Current leaves the moving stem of a vacuum interrupter through a flexible copper link. A part is needed that grips the stem's end and passes the current to the link. Heights are from the stem's lower end.

- 630 A; 20 kA for 4 s.
- Stem: copper, tapered 1:5 on the diameter, from 20.6 mm at its end to 25 mm at a height of 22 mm. From a height of 12 mm a flat, 11.5 mm from the axis, runs up one side.
- Link: 58 mm wide, 6 mm thick, lying level below the stem. An M12 bolt passes up through it into the stem and presses it against the part's underside.
- The bolt is tightened with 70 N m from below. None of that may reach the thin bellows above, so a fork, also from below, must be able to hold the part past the link's edges.
- Room: resin stands 23 mm from the stem's axis on one side. A guide lies at 45 mm, and the stem rises 13 mm toward it.
- 10,000 operations; 1800 a year.

A single bolt has to make two joints here, stem to clamp and clamp to link. The bore has the stem's own 1:5 taper, so the bolt's pull wedges the clamp onto the stem, and no clamping screws are needed. The bore is 0.04 mm smaller than the taper, which the bolt takes up by drawing the clamp 0.2 mm higher.

The underside lies 2 mm below the stem's end. The link therefore presses on the clamp, never on the stem. About 18 mm of taper touch: π × 22.4 × 18 = 1270 mm², less 30 mm² at the stem's flat, or 0.5 A/mm² at 630 A.

The block is 60 x 40 mm and 20 mm high. At 60 mm its ends stand 1 mm beyond each edge of the link, where the fork holds them against the 70 N m. At 40 mm it passes the resin with 3 mm to spare.

It is sawn from copper bar, faced and bored on the lathe, rounded at the corners and silver plated.

The part in FreeCAD (millimetres):

```python
"""Stem clamp. The stem bolt draws it 0.2 up the stem's taper. A fork from below holds its ends, beside the foil link, so that the bolt's 70 N m pass by the bellows.

z = 0 is the clamp's underside, 2 below the stem's end. STEM_LOW and CLAMP_Z are the heights of stem and clamp in the whole product, and taper_r counts from the same zero.
"""

import FreeCAD as App
import Part
from FreeCAD import Vector

PRESS = 0.04
STEM_D = 25
STEM_LOW = 557
CLAMP = (60, 40, 14)
CLAMP_Z = 555
CLAMP_H = 20
TAPER = 1 / 5
TAPER_L = 22


def oblong(width, height, radius, depth):
    """A block centred on the z axis, with its upright edges rounded."""
    block = Part.makeBox(width, height, depth, Vector(-width / 2, -height / 2, 0))
    upright = [e for e in block.Edges if abs(e.CenterOfMass.z - depth / 2) < 1e-4]
    return block.makeFillet(radius, upright)


def taper_r(z):
    """The radius of the moving stem's tapered end."""
    return (STEM_D - TAPER * (STEM_LOW + TAPER_L - z)) / 2


clamp = oblong(*CLAMP, CLAMP_H)
low_r, high_r = [taper_r(CLAMP_Z + z) - PRESS / 2 for z in (0, CLAMP_H)]
clamp = clamp.cut(Part.makeCone(low_r, high_r, CLAMP_H))

result = clamp
Part.show(result)
```
